A robot's first axis turns on a hollow reducer, and this part ties the reducer's standing side to the cast base. Heights are from the base's seat, a Ø640 bore with 24 M16 threads on a 596 mm circle; inside Ø560 the base is open. The reducer's output face, Ø320, lies at +30 mm and has twelve M16 threads on a 250 mm circle, screwed from below. A cable tube comes up through the centre on a Ø105.9 register; its Ø146 flange lies against the underside with four M6 on a 122 mm circle, and grease must drain through it 61 mm from the axis. The reducer's case turns above: its Ø378 body begins at +36, and its Ø440 flange has its underside at +113, with screw heads that reach down to +101 within Ø428. The arm tilts the joint with 25 kN m in a normal start and 36 at peak. Yearly need: 300.

Tilting decides this part: 36 kN m enters on a 250 mm screw circle and leaves on a 596 mm one, so the plate bends most just round the reducer. I keep it solid out to Ø420 and 30 mm thick under the reducer's screws. Farther out, twelve pockets in the underside save iron and leave ribs between them. A normal start should give about 60 MPa, an estimate still to be tested.

Grey iron should bear about 80 MPa without end, so it is enough for this stiff disc, and sand casting makes pockets and ribs at no extra work. The mating faces are then milled with 4 mm of stock.

The rim is 20 mm thick; each of its 24 screws sees at most 4 × 36 / (24 × 0.596) = 10 kN. A recess 5 mm deep centres the reducer, and a Ø106 bore the cable tube. An 8 mm hole leads grease down to the drain. A collar rises to +110 round the reducer, with a gutter at its foot.

CAD program (build123d, mm):

```python
"""Deck. The base's seat, from which the brief counts heights, is at z = 225."""

import math
from functools import cache
from typing import NamedTuple
from build123d import *

STOCK = 4  # on cast faces that are machined
DECK_D, DECK_Z, DECK_RIM, DECK_CIRCLE = 640, 225, 20, 596
COLLAR_R, COLLAR_Z, GUTTER_W, GUTTER_Z = 230, 335, 14, 258
DECK_POCKET, DECK_POCKETS, DECK_POCKET_Z = [(222, -34, 12), (256, -44, 14), (256, 44, 14), (222, 34, 12)], 12, 244  # between the ribs under the deck, which is solid round the reducer's carrier
J1_Z = 255
J5_SCREW_STEP = 22.5  # degrees; for R5, another joint's reducer, which this part does not touch


class Reducer(NamedTuple):
    """A cycloidal reducer along z: its output face is on z = 0, its input at z = length."""
    name: str
    flange: float
    circle: float
    count: int
    bolt: int
    body: float
    carrier: float
    length: float
    low: float  # the two faces of the case's flange
    high: float
    out_circle: float
    out_count: int
    out_bolt: int
    bore: float
    through: bool  # the output screws pass through the carrier
    ratio: float
    kg: float
    bare: bool = False  # it is sold without main bearings and seal


R1 = Reducer("hollow cycloidal reducer 4000 N m, i = 36", 440, 410, 16, 12, 378, 320, 125, 83, 105, 250, 12, 16, 138, False, 36, 92)
R5 = Reducer("cycloidal reducer 1000 N m, i = 171", 190, 175, 12, 8, 160, 130, 76, 59, 71, 104, 10, 10, 26, True, 171, 11.2)
WIDE_PILOT = 0.2
PITCH = {3: 0.5, 4: 0.7, 5: 0.8, 6: 1, 8: 1.25, 10: 1.5, 12: 1.75, 16: 2, 20: 2.5}
CLEAR = {3: 3.4, 4: 4.5, 5: 5.5, 6: 6.6, 8: 9, 10: 11, 12: 13.5, 16: 17.5, 20: 22}
CAP = {3: (5.5, 2.5), 4: (7, 3), 5: (8.5, 4), 6: (10, 5), 8: (13, 6), 10: (16, 8), 12: (18, 10), 16: (24, 14), 20: (30, 17)}
X, Y, Z = Vector(1, 0, 0), Vector(0, 1, 0), Vector(0, 0, 1)
CUT = Mode.SUBTRACT


def sin(degrees):
    return math.sin(math.radians(degrees))


def cos(degrees):
    return math.cos(math.radians(degrees))


def tan(degrees):
    return math.tan(math.radians(degrees))


def facing(way, x=0, y=0, z=0):
    """The plane through a point that looks along an axis. Its own x is the piece's x, or y if it looks along x."""
    return Plane((x, y, z), Y if abs(way.X) > 0.9 else X, way)


def circle_of(d, count, first=0):
    return [(d / 2 * cos(first + 360 * k / count), d / 2 * sin(first + 360 * k / count)) for k in range(count)]


def outward(a, b):
    """The angle at which a band looks outward between two circles (x, y, r)."""
    return math.degrees(math.atan2(b[1] - a[1], b[0] - a[0]) - math.acos((a[2] - b[2]) / math.dist(a[:2], b[:2])))


def wrap(circles, grow=0):
    """The face inside a band laid anticlockwise round circles (x, y, r); a negative r is a hollow."""
    normals = [outward(a, b) for a, b in zip(circles, circles[1:] + circles[:1])]
    circles = [(Vector(x, y), r + grow) for x, y, r in circles]
    rim = lambda k, angle: circles[k][0] + Vector(cos(angle), sin(angle)) * circles[k][1]
    edges = []
    for k, (_, r) in enumerate(circles):
        start = normals[k - 1]
        sweep = (normals[k] - start) % 360 - (360 if r < 0 else 0)
        edges.append(Edge.make_three_point_arc(rim(k, start), rim(k, start + sweep / 2), rim(k, normals[k])))
        edges.append(Edge.make_line(rim(k, normals[k]), rim((k + 1) % len(circles), normals[k])))
    return Face(Wire(edges))


def pad(at, circles, height, draft=2, edge=0, grow=0):
    """A drafted extrusion of wrapped circles, with its top edge rounded."""
    with BuildPart() as part:
        extrude(wrap(circles, grow), height, dir=Z, taper=draft)
        if edge:
            fillet(part.faces().sort_by(Axis.Z)[-1].edges(), edge)
    return at * part.part


def turned(profile, at=None):
    """A profile of (radius, z) or (radius, z, fillet), revolved about z."""
    with BuildPart() as part:
        with BuildSketch(Plane.XZ) as sketch:
            Polygon(*[p[:2] for p in profile], align=None)
            for r, z, radius in (p for p in profile if len(p) > 2):
                fillet(sketch.vertices().sort_by_distance((r, z, 0))[0], radius)
        revolve(axis=Axis.Z)
    return at * part.part if at else part.part


class Holes(NamedTuple):
    """Drilled holes that go in from a plane."""
    at: Plane
    points: list
    d: float
    depth: float
    thread: float = 0
    thread_depth: float = 0
    sink: tuple = ()  # counterbore: diameter and depth
    reamed: bool = False
    pitch: float = 0  # if it is not the coarse one

    def cutters(self):
        r = self.d / 2
        mouth = (self.thread, self.thread_depth) if self.thread else self.sink
        top = [(r, -mouth[1]), (mouth[0] / 2, -mouth[1]), (mouth[0] / 2, 1)] if mouth else [(r, 1)]
        hole = turned([(0, -self.depth - r / tan(59)), (r, -self.depth), *top, (0, 1)])
        return [self.at.location * Pos(p) * hole for p in self.points]

    def seats(self, frame, lift=0):
        """Where the screws' heads bear: in the counterbores, or so far above the plane."""
        return [frame * self.at.location * Pos(x, y, lift - (self.sink[1] if self.sink else 0)) for x, y in self.points]

    def threads(self):
        ends = lambda p, z: tuple(self.at.from_local_coords((*p, z)))
        return [{"male": False, "d": self.thread, "pitch": self.pitch or PITCH[self.thread], "from": ends(p, 0), "to": ends(p, -self.thread_depth)} for p in self.points]


def tapped(at, points, m, depth):
    return Holes(at, points, round(m - PITCH[m], 1), depth + 3 * PITCH[m], m, depth)


def clear(at, points, m, depth, sunk=0):
    return Holes(at, points, CLEAR[m], depth + 1, sink=(math.ceil(CAP[m][0] + 1.5), sunk) if sunk else ())


class Seat(NamedTuple):
    """A round machined place between two diameters, from over a plane to a depth under it. A "bore" fits at d, a "spigot" at inner."""
    at: Plane
    d: float
    inner: float = 0
    depth: float = 0
    over: float = 0
    fit: str = ""

    def cutters(self):
        r, top = self.d / 2, self.over or 0.5
        mouth = [(r, -1), (r + 1.5, 0.5)] if self.fit == "bore" else [(r, top)]
        return [turned([(self.inner / 2, -self.depth), (r, -self.depth), *mouth, (self.inner / 2, top)], self.at)]


def machine(*features):
    """Cuts the features from the part that is being built."""
    add([cutter for feature in features for cutter in feature.cutters()], mode=CUT)


def output_points(r):
    if r is R5:
        return [point for k in range(-2, 3) for point in circle_of(r.out_circle, 2, k * J5_SCREW_STEP)]
    return circle_of(r.out_circle, r.out_count)


DECK_THREADS = tapped(facing(Z, z=DECK_Z), circle_of(DECK_CIRCLE, 24, 7.5), 16, 36)
J1_TUBE_SEAT = 106
J1_TUBE_POINTS = circle_of(122, 4, 45)
J1_DRAIN_AT = (-61, 0)
DECK_HOLES = [
    clear(facing(Z, z=DECK_Z + DECK_RIM), DECK_THREADS.points, 16, DECK_RIM),
    clear(facing(-Z, z=DECK_Z), output_points(R1), R1.out_bolt, J1_Z - DECK_Z),
    tapped(facing(-Z, z=DECK_Z), J1_TUBE_POINTS, 6, 12),
    Holes(facing(-Z, z=DECK_Z), [J1_DRAIN_AT], 8, J1_Z - DECK_Z + 1),
]
DECK_CUTS = [
    Seat(facing(-Z, z=DECK_Z), DECK_D + 14, 550, over=STOCK + 1),
    Seat(facing(-Z, z=DECK_Z), DECK_D + 38.5, DECK_D - 0.3, DECK_RIM + STOCK + 1, fit="spigot"),
    Seat(facing(-Z, z=DECK_Z), R1.out_circle + 36, 86, over=STOCK + 1),
    Seat(facing(Z, z=DECK_Z + DECK_RIM), DECK_D + 10, DECK_CIRCLE - 36, over=STOCK + 2),
    Seat(facing(Z, z=J1_Z + 5), R1.carrier + 80, R1.carrier - 30, over=STOCK),
    Seat(facing(Z, z=J1_Z + 5), R1.carrier + WIDE_PILOT, 80, 5, fit="bore"),
    Seat(facing(Z, z=J1_Z), J1_TUBE_SEAT, 60, J1_Z - DECK_Z + 1, fit="bore"),
]


@cache
def deck_skin():
    low, rim, r = DECK_Z - STOCK, DECK_Z + DECK_RIM + STOCK, DECK_D / 2 + STOCK
    gutter = [(COLLAR_R + GUTTER_W + 5, GUTTER_Z + 9), (COLLAR_R + GUTTER_W + 3, GUTTER_Z + 9), (COLLAR_R + GUTTER_W, GUTTER_Z), (COLLAR_R + 4, GUTTER_Z), (COLLAR_R + 2, GUTTER_Z + 3)]
    with BuildPart() as skin:
        add(turned([(46, rim - 3), (47, low), (r, low), (r + 1, rim - 3), (r, rim), (278, rim), *gutter, (COLLAR_R, COLLAR_Z - 2), (COLLAR_R - 2, COLLAR_Z), (COLLAR_R - 6, COLLAR_Z),
                    (COLLAR_R - 8, J1_Z + 4), (R1.carrier / 2 + 30, J1_Z + 4), (R1.carrier / 2 + 24, J1_Z + 8), (R1.carrier / 2 - STOCK, J1_Z + 8), (R1.carrier / 2 - STOCK - 2, J1_Z + STOCK), (47, J1_Z + STOCK)]))
        with PolarLocations(0, DECK_POCKETS, 180 / DECK_POCKETS):
            add(pad(facing(Z, z=low), DECK_POCKET, DECK_POCKET_Z - low, 5), mode=CUT)
    return skin.part


with BuildPart() as deck:
    add(deck_skin())
    machine(*DECK_CUTS, *DECK_HOLES)

result = deck.part
```
